We need a keeper for a lid hinge in a robot vacuum cleaner, 60,000 a year. Measure from the hinge axis, at the middle of the lid's arm.

The arm is of ABS, 21 mm wide, and has a 3.5 mm pin on each side, ending 13.5 from the middle. From the axis it hangs downward, between 2.6 ahead and 1.6 behind, and swings rearward and up through 100°. The pins lie in slots of the ABS top shell that are roofed above but open below and, for 4 mm, to the rear, so that the lid can be put in. Your part closes both openings.

The shell has two screw bosses at ±16.7, 1 ahead of the axis, with their faces 1.85 below it. Their 1.7 mm holes are 5.3 deep, for 2.2 x 9.5 screws. A push on the open lid presses the two pins down with about 65 N together.

The pins turn on this part, so I mould it in acetal, which slides well on ABS without grease.

It is a flat plate, 3.4 mm thick, with a slot 21.8 wide and open to the rear for the arm. The plate passes 0.1 mm under the pins. Each pin presses with 32 N, 4.5 mm from its screw, which bends the 12.5 mm wide side of the plate at 32 × 4.5/24 = 6 MPa.

Two upright tabs, 1.5 mm thick, stand 0.15 mm behind the pins and close the slots to the rear. They rise past the axis, so a pin can't ride over them.

Round feet make the plate 5 mm thick at the screws. A 9.5 mm screw then goes 4.5 into a 5.3 mm hole and can't bottom. Everything draws in one direction, so the mould has no slides.

The part in CadQuery (millimetres):

```python
"""Hinge fork. x and y start at the middle of the hinge axis, with the front at -y; z starts at the floor, 70.5 below the axis."""

import cadquery as cq

DRAFT = 1
CLEAR = 2.5
SIDES = (-1, 1)
HINGE_Z = 70.5
HINGE_HALF = 10.5
Z_FORK = 68.65
FORK_SCREWS, FORK_T, FORK_SEAT = [(s * (HINGE_HALF + 6.2), -1) for s in SIDES], 3.4, 5


def plate(x0, x1, y0, y1, z0, z1, r):
    """Extrudes the rounded rectangle straight, for what is thin or must fit."""
    return (
        cq.Workplane("XY", origin=((x0 + x1) / 2, (y0 + y1) / 2, z0))
        .rect(x1 - x0, y1 - y0)
        .extrude(z1 - z0)
        .edges("|Z")
        .fillet(r)
    )


fork = plate(-HINGE_HALF - 9.4, HINGE_HALF + 9.4, -9, 3.5, Z_FORK - FORK_T, Z_FORK, 1.5).cut(
    plate(-HINGE_HALF - 0.4, HINGE_HALF + 0.4, -4, 8, Z_FORK - FORK_T, Z_FORK, 1)
)

seats = (
    cq.Workplane("XY", origin=(0, 0, Z_FORK - FORK_T))
    .pushPoints(FORK_SCREWS)
    .circle(5.6 / 2)
    .extrude(FORK_T - FORK_SEAT, taper=DRAFT)
)

stops = (
    cq.Workplane("XY", origin=(0, 0, Z_FORK))
    .pushPoints([(s * (HINGE_HALF + 2.05), 2.65) for s in SIDES])
    .rect(3.1, 1.5)
    .extrude(HINGE_Z + 1.5 - Z_FORK, taper=DRAFT)
)

result = (
    fork.union(seats)
    .union(stops)
    .copyWorkplane(cq.Workplane("XY", origin=(0, 0, Z_FORK)))
    .pushPoints(FORK_SCREWS)
    .hole(CLEAR)
)
```
